This axle carries and drives a front wheel of a rail car. Positions are along the axle from the mounting plate's outer face, outward positive.

- Wheel: bore 55, hub from 30 to 82, tread from 30 to 90, two opposite keyways for 16 x 10 keys. An 8 thick cap with two M10 x 30 bolts, 30 apart, must clamp the hub.
- Seal for a 70 shaft, from 6 to 16.
- Two taper roller bearings, 60 bore and 23 wide, with the outer faces of their inner rings at 4 and -100.
- Behind them, an M60 x 2 lock nut, 11 thick, sets the play.
- Reducer: bore 50, from -127 to -186, two opposite keyways for 14 x 9 keys.
- Torque 1000 N m; wheel load up to 50 kN while the machine pushes across its track.
- 80 a year.

Everything slides on from one end or the other, so the diameters step down from a 70 mm collar: 55 for the wheel outside, 60 for the bearings and 50 for the reducer inside. The axle is turned from 42CrMo4 and is 265 mm long.

The collar is seal track, wheel stop and bearing shoulder in one. At its inner shoulder the wheel load bends the 60 mm section with 50 kN x 56 mm = 2.8 kN m, 132 MPa. If this corner and the one at the wheel were sharp, cracks would start there. Both therefore have a radius: 1 mm at the bearing, where the peak is about 2.5 x 132 = 330 MPa, half the 650 MPa yield of quenched and tempered 42CrMo4, and 0.8 mm at the wheel, which clears the 1 mm chamfer of its bore.

Torque decides the keys. At the wheel, 1000 N m is 36 kN at the shaft's surface. Two keys 45 mm long see about 157 MPa if they share it equally; one alone would see twice that. The reducer end has two keys of 50 mm.

The outer end stops 2 mm inside the hub's face, so the cap presses on the wheel and not on the axle. A relief between the M60 x 2 thread and the bearing seat lets the tool run out.

The part in CadQuery (millimetres):

```python
"""Drive axle."""

import cadquery as cq

BEARING_D = 60
BEARING_T = 23
CUP_ZS = (-19, -77)  # the backs of the two cups
COLLAR_D, HUB_D, HUB_Z, HUB_L, STUB_SHAFT_D, THREAD_END, SHAFT_END = 70, 55, 30, 52, 50, -113, -185
HUB_KEY, SHAFT_KEY = (16, 10, 45, 6), (14, 9, 50, 5.5)  # width, height, length, depth in the shaft; two of each carry 1000 N m at 210 MPa if three quarters of their faces bear
HUB_KEY_Z, SHAFT_KEY_Z = 55, -157
CAP_BOLT = 15
WHEEL_R, BEARING_R = 0.8, 1  # radii in the collar's two corners; they clear the edges of wheel and bearing
SIDES = (-1, 1)


def turning(*corners):
    """A round piece, from the (diameter, z) corners of its half section."""
    half = cq.Workplane("XZ").polyline([(d / 2, z) for d, z in corners]).close()
    return half.revolve(360, (0, 0, 0), (0, 1, 0))


CAP_BOLTS = [(0, s * CAP_BOLT) for s in SIDES]
CONE_ZS = (CUP_ZS[0] + BEARING_T, CUP_ZS[1] - BEARING_T)
HUB_END = HUB_Z + HUB_L


def key_seats(key, shaft, z):
    width, _, length, depth = key
    seat = cq.Workplane("YZ", origin=(shaft / 2 - depth, 0, z)).slot2D(length, width, 90).extrude(10)
    return seat.mirror("YZ", union=True)


def shaft_tail():
    """The corners of a shaft from its rear cone's seat (m5) to its end."""
    nut = CONE_ZS[1]
    stub = [(STUB_SHAFT_D, THREAD_END), (STUB_SHAFT_D, SHAFT_END + 1), (STUB_SHAFT_D - 2, SHAFT_END), (0, SHAFT_END)]
    thread = [(BEARING_D - 3, nut + 4), (BEARING_D - 3, nut), (BEARING_D, nut), (BEARING_D, THREAD_END + 1), (BEARING_D - 2, THREAD_END)]
    return [(BEARING_D + 0.02, nut + 4), *thread, *stub]


hub, seat, top = HUB_D - 0.05, BEARING_D + 0.02, HUB_END - 2  # hub f7, cone seats m5
axle = turning((0, top), (hub - 2, top), (hub, top - 1), (hub, HUB_Z), (COLLAR_D - 2, HUB_Z), (COLLAR_D, HUB_Z - 2), (COLLAR_D, CONE_ZS[0]), (seat, CONE_ZS[0]),
               *shaft_tail())
for z, r in ((HUB_Z, WHEEL_R), (CONE_ZS[0], BEARING_R)):
    shoulder = axle.edges("%CIRCLE").filter(lambda e: abs(e.Center().z - z) < 0.1)
    axle = shoulder.sort(lambda e: e.radius())[0].fillet(r)

cap_holes = cq.Workplane("XY", origin=(0, 0, top)).pushPoints(CAP_BOLTS).circle(10 / 2).extrude(-25)

result = (
    axle
    .cut(key_seats(HUB_KEY, HUB_D, HUB_KEY_Z))
    .cut(cap_holes)
    .cut(key_seats(SHAFT_KEY, STUB_SHAFT_D, SHAFT_KEY_Z))
)
```
